Two of these clamp each copper core, 2.5 to 6 mm², in a plug's four brass terminals, which makes 800,000 a year. From the terminal's flat face, an M4 thread runs 4.0 mm in and breaks into a bore 4.4 mm across, where the core lies; the next screw stands 6.5 mm away, side walls leave a way 6.8 mm wide, and the housing's wall is 8 mm out from the flat. The screw is delivered backed off so that the bore is clear, must then close to within 1 mm of the far side, and is tightened to 1.1 N m with a flat screwdriver in damp surroundings.

At this number the screw is headed from wire and its thread rolled. It is then hardened and zinc plated against damp.

The length settles itself. With 4.0 mm in the thread and the tip level with the bore, a 9 mm shank leaves 5 mm outside. The 2.4 mm head then ends 7.4 mm from the flat, inside the 8 mm allowed. Driving in by 3.7 mm closes the bore to 0.7 mm, with 1.3 mm still free under the head, so the head never takes the load from the core.

The head is 6 mm across, which clears its neighbour by 0.5 mm and each side wall by 0.4 mm. Its slot is 1 mm wide and 1.2 mm deep, half the head's height. The tip is chamfered to a 2.8 mm flat that presses on the strands. At 1.1 N m the screw pushes with about 1.1/(0.2 x 0.004) = 1,400 N.

The part in CadQuery (millimetres):

```python
"""Terminal screw. Its origin is the centre of the head's underside, 5 mm out from the terminal's flat face as delivered; +z points outward, through the head."""

import cadquery as cq

SCREW_D = 4
SCREW_L = 9
SCREW_TIP = 0.6
HEAD_D, HEAD_H, DRIVE_W, DRIVE_DEPTH = 6, 2.4, 1, 1.2

r = SCREW_D / 2
screw = (
    cq.Workplane("XZ")
    .polyline(
        [
            (0, -SCREW_L),
            (r - SCREW_TIP, -SCREW_L),
            (r, SCREW_TIP - SCREW_L),
            (r, 0),
            (HEAD_D / 2, 0),
            (HEAD_D / 2, HEAD_H),
            (0, HEAD_H),
        ]
    )
    .close()
    .revolve(360, (0, 0, 0), (0, 1, 0))
)

# Round the head's rim, then its underside and the neck
screw = screw.faces(">Z").edges().fillet(0.5)
screw = screw.edges("%CIRCLE").filter(lambda e: abs(e.Center().z) < 1e-4).fillet(0.2)

# Driver slot, open at both ends
slot = cq.Workplane("XY", origin=(0, 0, HEAD_H)).box(2 * HEAD_D, DRIVE_W, 2 * DRIVE_DEPTH)

result = screw.cut(slot)
```
